Two round lamps glow blue in a toy robot's chest, one on each side, and both should use the same lens. It spreads the light of a 5 mm blue LED, which has a 5.8 mm rim and is 8.6 mm long.

From inside, the lens meets a boss with a flat face of 13.4 mm diameter; take that face as zero. A hole of 10.5 mm runs outward from it and narrows slightly. At the hole's middle the chest's outer face lies about 13 mm out, and it leans outward, away from the robot's middle, by about 33°. The lens should close the hole flush with that face. Nothing limits it behind the boss for the first 10 mm. It can't be allowed to come out toward a child. Indoor use; 120,000 a year.

A lens that a child can't pull out has to be wider inside than its hole. It gets a flange of 13.2 mm, 1.4 mm thick, that bears on the boss from behind and is glued there.

I mould it in blue polycarbonate, which is clear and tough. The shank is 10.3 mm at the flange and drafted by 0.6°, like the hole. Its end is part of a sphere of 30.5 mm radius, set off centre by 16.6 mm, so that the face leans by 33° at the middle. Turned round its axis, the same lens fits the other side.

The LED is glued into a tapered bore, about 5.2 mm wide at its mouth, with 2.5 mm of wall round it and 5 mm over its end. Crossed grooves on the face, 0.5 mm wide and 0.2 mm deep at a pitch of 2.4 mm, break up the bright spot.

The model, in build123d:

```python
"""Chest lens. A thick lens whose domed face leans outward with the chest and has a diffusing grid; the LED is glued into its bore."""

import math
from build123d import *

def slope(degrees):
    return math.tan(math.radians(degrees))


def polar(radius, degrees, x=0.0, y=0.0):
    return x + radius * math.cos(math.radians(degrees)), y + radius * math.sin(math.radians(degrees))


DRAFT = 1.2
LENS_D = 10.2
LENS_GRID = (-2.4, 0, 2.4)


def inset(outline, w):
    """A polygon moved inward by w (one size, or one for each side), corners mitred."""
    sizes = w if isinstance(w, list) else [w] * len(outline)
    turn = math.copysign(1, sum(a[0] * b[1] - b[0] * a[1] for a, b in zip(outline, [*outline[1:], outline[0]])))
    moved = []
    for k, p in enumerate(outline):
        here = Vector(p[0], p[1])
        a, b = (here - Vector(*outline[k - 1][:2])).normalized(), (Vector(*outline[(k + 1) % len(outline)][:2]) - here).normalized()
        bend = a.cross(b).Z
        shift = (b * sizes[k - 1] - a * sizes[k]) * (turn / bend) if abs(bend) > 0.3 else Vector(-a.Y - b.Y, a.X + b.X) * (turn * (sizes[k - 1] + sizes[k]) / 2 / (1 + a.dot(b)))
        moved.append((p[0] + shift.X, p[1] + shift.Y, *(max(c - turn * sizes[k] * bend / (1 + a.dot(b)), 0.3) for c in p[2:])))
    return moved


def rim(outline, place):
    """A closed wire through an outline's corners, each put in space by place(x, y). A third number rounds its corner by that much along each side."""
    corners, marks = [Vector(place(*p[:2])) for p in outline], []
    for k, (p, c) in enumerate(zip(outline, corners)):
        sides = [q - c for q in (corners[k - 1], corners[(k + 1) % len(corners)])]
        marks.append([c + s.normalized() * min(p[2], *(0.49 * t.length for t in sides)) for s in sides] if len(p) > 2 else [c, c])
    edges = []
    for k, (a, b) in enumerate(marks):
        edges += ([Edge.make_tangent_arc(a, corners[k] - a, b)] if len(outline[k]) > 2 else []) + [Edge.make_line(b, marks[(k + 1) % len(marks)][0])]
    return Wire(edges)


def slab(outline, z0, z1, w=0.0, draft=DRAFT, bevel=0.0):
    """The outline raised from z0 to z1 less w. It narrows upward by draft (a pocket, with draft below 0, widens), and its top edge may be bevelled."""
    top = z1 - w
    levels = [(z0, 0), (top - bevel, 0), (top, bevel)] if bevel else [(z0, 0), (top, 0)]
    return Solid.make_loft([rim(inset(outline, w + more + (z - z0) * slope(draft)), lambda x, y: (x, y, z)) for z, more in levels], ruled=True)


def oblong(x0, y0, x1, y1, *corner):
    return [(x0, y0, *corner), (x1, y0, *corner), (x1, y1, *corner), (x0, y1, *corner)]


def turned(profile, at=(0, 0, 0), along=(0, 0, 1)):
    """A solid of revolution from (radius, height) points; it is closed along its axis."""
    place = Plane(at, z_dir=along, x_dir=(0, 0, -1) if abs(along[2]) < 0.5 else (*polar(1, 200), 0))
    points = [(0, profile[0][1]), *profile, (0, profile[-1][1])]
    points = [p for p, q in zip(points, [None, *points]) if p != q]
    return Solid.revolve(Face(Wire.make_polygon([place.from_local_coords((r, 0, z)) for r, z in points])), 360, Axis(at, along))


def post(x, y, d, z0, z1, draft=DRAFT / 2):
    """A round post or core pin, d across at z0, that narrows toward z1 (widens, with draft below 0)."""
    return turned([(d / 2, z0), (d / 2 - abs(z1 - z0) * slope(draft), z1)], (x, y, 0))


def within(a, b):
    """What two solids have in common."""
    common = a.intersect(b)
    return Compound(common.solids())


def hole(x, y, d, z0, z1):
    """A short, straight hole or seat."""
    return post(x, y, d, z0, z1, 0)


dome, under = (Pos(-16.6, 0, -13) * Rot(90, 0, 180) * Solid.make_sphere(r) for r in (30.5, 30.3))
grid = [Rot(0, 0, turn) * slab(oblong(x - 0.25, -6, x + 0.25, 6), 2, 22, draft=0) for turn in (0, 90) for x in LENS_GRID]
with BuildPart() as lens:
    add(within(post(0, 0, LENS_D + 0.1, 0, 22), dome))
    add(grid[0].fuse(*grid[1:]).cut(under), mode=Mode.SUBTRACT)
    add(hole(0, 0, LENS_D + 3, -1.4, 0))
    add(turned([(2.62, -1.4), (2.53, 4), (2.3, 6.6), (1.2, 7.6)]), mode=Mode.SUBTRACT)

result = lens.part
```
